- Clamps one wire in a breaker's terminal; four per breaker, so 2,000,000 a year.
- Datum: the wire-side face of a fixed tongue (x = 0, forward positive), on the screw's axis. The tongue is 4.8 mm wide and 1.2 mm thick.
- An M4 × 0.7 screw bears on the tongue's front and stays in place while it turns. It draws the cage forward 5.4 mm; its head begins at x 10.0.
- Wires: 1 mm² up to solid 16 mm² (4.5 mm), entering along the tongue.
- The pocket is 7.0 mm wide and 8.2 mm long in the wire's direction, with its back at x −6.5. At the entry end only, there is room back to x −10.7.
- The wire's mouth is 5.2 mm wide and, where it meets the pocket, reaches from the tongue back to x −5.5.
- As the cage moves forward, no wire may slip in behind it.
- Screw torque 2 N·m, about 2,500 N of pull.

With 2,500 N in a 7 mm pocket the cage has to be steel, and at this volume it is folded from one DC01 band, 0.9 mm thick, with a step that makes the back wall 1.8 mm. That leaves 5.0 mm inside a width of 6.8 mm, and 4.6 mm behind the tongue when open.

One thickness would hold only 1.3 turns of thread. The band's ends overlap in front and are tapped together, which gives 2.6 turns. A plain overlap would spread open, so the ring is locked: the inner lap has a tenon in the far side wall, and the outer lap has two toes hooked into the near one.

The near wall is 3.0 mm wide at the toes. Half the pull on 2.7 mm² is about 460 MPa, more than soft DC01 bears, so the cage is case-hardened, then zinc plated.

At the band's own 0.9 mm the back wall would be too weak. The cuts beside the apron leave only 6.35 mm of it joined to the side walls. Even spread over its 5.0 mm span, 2,500 N bends it with about 1,560 N·mm, which would be 1,820 MPa on 6.35 × 0.9 mm; only the thin hard skin would bear that, and the core would give way. So this wall is thickened inward to 1.8 mm over the 4.1 mm between its bends, in one piece with the band: the strip is rolled with a step there, the apron is pressed down to 0.9 mm, and the step's entry edge has a 0.9 mm chamfer that leads the wire in. A welded-on layer would not surely do, as a thin wire puts about 2,600 N of shear on the welds at each side. At 1.8 mm, less the chamfer, the wall stays under 1,000 MPa even with a thin wire in the middle, which the hardened steel bears, and 4.6 mm stays open for the 4.5 mm wire. The 0.9 mm band beside the step then bears about 660 MPa. A 1 mm² wire lying against a side wall raises that to about 1,160 MPa, so the first cages are to be torque-tested with the wire there.

An empty cage stops on the tongue after 4.6 mm of the screw's 5.4 mm. The thinnest wire, 1.1 mm, is gripped after 3.5 mm.

An apron, 3.9 mm wide, reaches 5.1 mm back at the entry end and covers the mouth as the cage moves forward.

CAD program (FreeCAD, mm):

```python
"""Cage."""

import math

import FreeCAD as App
import Part
from FreeCAD import Vector

PLAY = 0.1
CAGE_H = 8
CAGE_T = 0.9
CAGE_R = 0.45
CAGE_OPEN = 5.5
STEP = 0.9  # thickens the back wall inward, between its bends
APRON = 5.1
TENON, FORK, LOCK, LOCK_X = 3, 5, 3.2, (-2.2, -0.6)  # widths of the cage's tenon and between its legs and their toes; the toes' place
SCREW_D = 4
STRIP_T = 1.2
STRIP_W = 6.8
CAGE_SIDE, CAGE_REAR, CAGE_FLAP = (STRIP_W - CAGE_T) / 2, -CAGE_OPEN - CAGE_T / 2, STRIP_T + 0.3 + CAGE_T / 2
CAGE_LAP, CAGE_BEND = CAGE_FLAP + CAGE_T + CAGE_R + 0.05, CAGE_R + CAGE_T / 2
APRON_ROOT = CAGE_H / 2 - CAGE_T - CAGE_R - 0.3  # the foot of its reliefs


def block(x0, x1, y0, y1, z0, z1):
    return Part.makeBox(x1 - x0, y1 - y0, z1 - z0, Vector(x0, y0, z0))


def rounded_block(x0, x1, y0, y1, radius):
    """A block of the cage's height with its upright edges rounded."""
    body = block(x0, x1, y0, y1, -CAGE_H / 2, CAGE_H / 2)
    upright = [e for e in body.Edges if abs(e.tangentAt(e.FirstParameter).z) > 0.9]
    return body.makeFillet(radius, upright)


def ring(front, top):
    """A closed band, its centre line running from the rear to the front and from the near side to the top."""
    t = CAGE_T / 2
    outside = rounded_block(CAGE_REAR - t, front + t, -CAGE_SIDE - t, top + t, CAGE_R + CAGE_T)
    inside = rounded_block(CAGE_REAR + t, front - t, -CAGE_SIDE + t, top - t, CAGE_R)
    return outside.cut(inside)


# One band, locked into a ring: the inner lap's tenon stands in the far wall, and the outer lap's toes hook into the near one
flat, root = CAGE_SIDE - CAGE_BEND, CAGE_LAP - CAGE_BEND
rear, front = CAGE_REAR - CAGE_T, CAGE_LAP + CAGE_T
tenon_foot = CAGE_SIDE - CAGE_T / 2 - 0.05

notches = (
    block(LOCK_X[0] - 2 * PLAY, root, -flat - 2, -flat, FORK / 2 - PLAY, CAGE_H)
    .fuse(block(LOCK_X[0] - 2 * PLAY, LOCK_X[1] + 0.05, -flat - 2, -flat, LOCK / 2 - PLAY, CAGE_H))
    .fuse(block(0, root, tenon_foot, tenon_foot + 2, TENON / 2, CAGE_H))
)
inner = (
    ring(CAGE_FLAP, STRIP_W)
    .cut(block(rear, front, STRIP_W / 2, 2 * STRIP_W, -CAGE_H, CAGE_H))
    .cut(block(rear, 0, 0, STRIP_W, -CAGE_H, CAGE_H))
    .cut(notches)
    .cut(notches.mirror(Vector(0, 0, 0), Vector(0, 0, 1)))
)

cage = (
    ring(CAGE_LAP, CAGE_SIDE)
    .cut(block(rear, LOCK_X[0], -STRIP_W, 0, -CAGE_H, CAGE_H))
    .cut(block(LOCK_X[1], front, -flat - 2, -flat, -FORK / 2, FORK / 2))
    .cut(block(*LOCK_X, -flat - 2, -flat, -LOCK / 2, LOCK / 2))
)
# between its legs the lap runs on straight, round the thread
web_x = CAGE_LAP - CAGE_T / 2
web = Part.Face(Part.makePolygon([
    Vector(web_x, -flat, FORK / 2 - 0.5),
    Vector(web_x, -STRIP_W / 2, LOCK / 2),
    Vector(web_x, -STRIP_W / 2, -LOCK / 2),
    Vector(web_x, -flat, 0.5 - FORK / 2),
    Vector(web_x, -flat, FORK / 2 - 0.5),
])).extrude(Vector(CAGE_T, 0, 0))
cage = (
    cage.fuse(web)
    .cut(block(CAGE_FLAP - CAGE_T / 2 - 2 * PLAY, root, flat, flat + 2, -TENON / 2 - PLAY, TENON / 2 + PLAY))
    .fuse(inner)
    .cut(block(rear, CAGE_REAR + CAGE_BEND, -STRIP_W, STRIP_W, APRON_ROOT, CAGE_H))
)

# the step stiffens the back wall against the screw's pull, and its chamfer leads the wire in
step = Part.Face(Part.makePolygon([
    Vector(CAGE_REAR, -flat, -CAGE_H / 2),
    Vector(STEP - CAGE_OPEN, -flat, -CAGE_H / 2),
    Vector(STEP - CAGE_OPEN, -flat, APRON_ROOT - STEP),
    Vector(-CAGE_OPEN, -flat, APRON_ROOT),
    Vector(CAGE_REAR, -flat, APRON_ROOT),
    Vector(CAGE_REAR, -flat, -CAGE_H / 2),
])).extrude(Vector(0, 2 * flat, 0))

# the apron shuts the mouth behind the rising cage
apron_y = PLAY - flat
bend_centre = Vector(CAGE_REAR - CAGE_BEND, apron_y, CAGE_H / 2 - CAGE_T - CAGE_R)


def bend(radius):
    """A quarter circle from the wall up to the apron."""
    middle = radius * math.sqrt(0.5)
    return Part.Arc(
        bend_centre + Vector(radius, 0, 0),
        bend_centre + Vector(middle, 0, middle),
        bend_centre + Vector(0, 0, radius),
    ).toShape()


apron_end = Part.makePolygon([
    bend_centre + Vector(0, 0, CAGE_R),
    Vector(-CAGE_OPEN - APRON, apron_y, CAGE_H / 2 - CAGE_T),
    Vector(-CAGE_OPEN - APRON, apron_y, CAGE_H / 2),
    bend_centre + Vector(0, 0, CAGE_R + CAGE_T),
])
apron_foot = Part.makePolygon([
    bend_centre + Vector(CAGE_R + CAGE_T, 0, 0),
    Vector(CAGE_REAR + CAGE_T / 2, apron_y, APRON_ROOT),
    Vector(CAGE_REAR - CAGE_T / 2, apron_y, APRON_ROOT),
    bend_centre + Vector(CAGE_R, 0, 0),
])
outline = Part.Wire([bend(CAGE_R)] + apron_end.Edges + [bend(CAGE_R + CAGE_T)] + apron_foot.Edges)
apron = Part.Face(outline).extrude(Vector(0, 2 * (flat - PLAY), 0))

# both laps are tapped as one
thread = Part.makeCylinder(SCREW_D / 2, CAGE_LAP + CAGE_T, Vector(0, 0, 0), Vector(1, 0, 0))

result = cage.fuse(step).fuse(apron).cut(thread).removeSplitter()
Part.show(result)
```
